Two bundles of paint hoses run side by side along a moving robot arm and must be held without being pinched. This is the lower half of the clamp.

Datum: one of two M6 threads in a flat seat; the other lies at y = −69. Hoses run along x. On the turret the seat is narrower than the clamp: it ends 13.5 mm from the line of the threads.

- Bundles: 28 mm across, centred at y = ±15.5, 44 mm above the seat.
- A cap, 38 mm long and 86 wide, closes on the plane through the bundles' centres, with M6 screws at y = ±36.
- The seat's screws must be reached before the hoses go in.
- Hose pull: 200 N in all, any way.
- Paint mist, solvent wiping.
- 2,400 a year, for four places on each robot.

The clamp lifts the hoses 44 mm, so it needs a broad foot. The block is 38 mm along the hoses and 86 mm wide at the top, with a foot 8 mm thick that reaches out to y = −78. One seat screw sits in the open on that foot. The other goes down a 14 mm well between the bundles, with room for an M6 head and key.

Pull along the hoses tips the block over its short side, and on the turret over the nearer edge of the seat: 200 × 44 / 13.5 = 650 N, little for two M6 screws.

It is milled from 6061 bar, since the whole profile runs straight along x and can be cut in one pass round. Two half bores of 29.4 mm take the bundles in their rubber and leave a 1.6 mm web between them, which the well interrupts. Threads 12 mm deep at y = ±36 take the cap. An 8.5 mm radius blends the sloping side into the foot.

Bores of 28 mm wouldn't hold the hoses against a pull along x: the cap closes metal to metal, and bores no smaller than the bundles squeeze nothing. So each bundle gets a wrap of solvent-proof rubber 1 mm thick in the clamp, which makes it 30 mm across. In a bore of 28 the rubber would have no room and the hoses would be pinched, so the bores are 29.4 mm. That leaves (29.4 − 28) / 2 = 0.7 mm for the rubber, which is squeezed by 0.3 mm, and a web of 31 − 29.4 = 1.6 mm. The cap's designer is asked for the same bores of 29.4 mm, with their ends rounded to 0.5 mm. Each bundle must still be shown to stand its 100 N, with no hose pinched, before the saddle is made.

Moving hoses would chafe on sharp edges, so the ends of the half bores and the rims where the well breaks into them are rounded to 0.5 mm. Rounds of 1 mm on both sides of the web would take 2 mm, and it has only 1.6. The wrap is therefore 44 mm long: it reaches 3 mm past each end of the clamp and keeps the hoses off the metal.

The model, in CadQuery:

```python
"""Hose clamp saddle."""

import math
import cadquery as cq

PITCH = {3: 0.5, 4: 0.7, 5: 0.8, 6: 1, 8: 1.25, 10: 1.5, 12: 1.75, 16: 2}
TAP_DRILL = {3: 2.5, 4: 3.3, 5: 4.2, 6: 5, 8: 6.8, 10: 8.5, 12: 10.2, 16: 14}
CLEARANCE = {3: 3.4, 4: 4.5, 5: 5.5, 6: 6.6, 8: 9, 10: 11, 12: 13.5, 16: 17.5, 20: 22}
DRILL_POINT = 118
BUNDLE_D = 28
WRAP, SQUEEZE = 1, 0.3  # rubber round each bundle, and what the closed clamp takes off its thickness
BORE_D = BUNDLE_D + 2 * (WRAP - SQUEEZE)
BORE_EDGE = 0.5  # radius; the web between the bores is too thin for 1 mm on both sides
CLAMP_SIZE, CLAMP_SCREWS, CLAMP_BORES, CLAMP_HEIGHT, CLAMP_FOOT = (38, 86), 72, 31, 44, 78


def tapped(size, depth):
    """The tool for a blind tapped hole, down from the origin."""
    r, core = size / 2, TAP_DRILL[size] / 2
    end = depth + 3 * PITCH[size]
    point = core / math.tan(math.radians(DRILL_POINT / 2))
    return (
        cq.Workplane("XZ")
        .polyline([(0, 0), (r, 0), (r, -depth), (core, -depth), (core, -end), (0, -end - point)])
        .close()
        .revolve(360, (0, 0), (0, 1))
    )


CLAMP_SPOTS = [(0, -CLAMP_SCREWS / 2), (0, CLAMP_SCREWS / 2)]
SADDLE_WELL, SADDLE_FLOOR = 14, 8  # round and under the head of its middle screw
CLAMP_SEAT = [(0, 0), (0, 9 - CLAMP_FOOT)]


def on_bore(edge):
    """True for the ends of the half bores and the rims where the well breaks into them, but not for edges in the cap's plane."""
    middle = edge.positionAt(0.5)
    across, up = abs(middle.y) - CLAMP_BORES / 2, middle.z - CLAMP_HEIGHT
    return up < -1 and abs(math.hypot(across, up) - BORE_D / 2) < 0.1


# Across the hoses: the saddle with its sloping foot
half = CLAMP_SIZE[1] / 2
heel = (20 - CLAMP_FOOT, SADDLE_FLOOR)
saddle = (
    cq.Workplane("YZ")
    .polyline([(-CLAMP_FOOT, 0), (half, 0), (half, CLAMP_HEIGHT), (-half, CLAMP_HEIGHT), heel, (-CLAMP_FOOT, SADDLE_FLOOR)])
    .close()
    .extrude(CLAMP_SIZE[0] / 2, both=True)
    .edges(cq.selectors.NearestToPointSelector((0, *heel)))
    .fillet(8.5)
)

bores = (
    cq.Workplane("YZ")
    .pushPoints([(-CLAMP_BORES / 2, CLAMP_HEIGHT), (CLAMP_BORES / 2, CLAMP_HEIGHT)])
    .circle(BORE_D / 2)
    .extrude(CLAMP_SIZE[0] / 2, both=True)
)
well = (
    cq.Workplane("XY", origin=(0, 0, SADDLE_FLOOR))
    .circle(SADDLE_WELL / 2)
    .extrude(CLAMP_HEIGHT - SADDLE_FLOOR)
)
saddle = saddle.cut(bores).cut(well).edges().filter(on_bore).fillet(BORE_EDGE)

for x, y in CLAMP_SPOTS:
    saddle = saddle.cut(tapped(6, 12).translate((x, y, CLAMP_HEIGHT)))

seat_holes = cq.Workplane("XY").pushPoints(CLAMP_SEAT).circle(CLEARANCE[6] / 2).extrude(SADDLE_FLOOR)

result = saddle.cut(seat_holes)
```
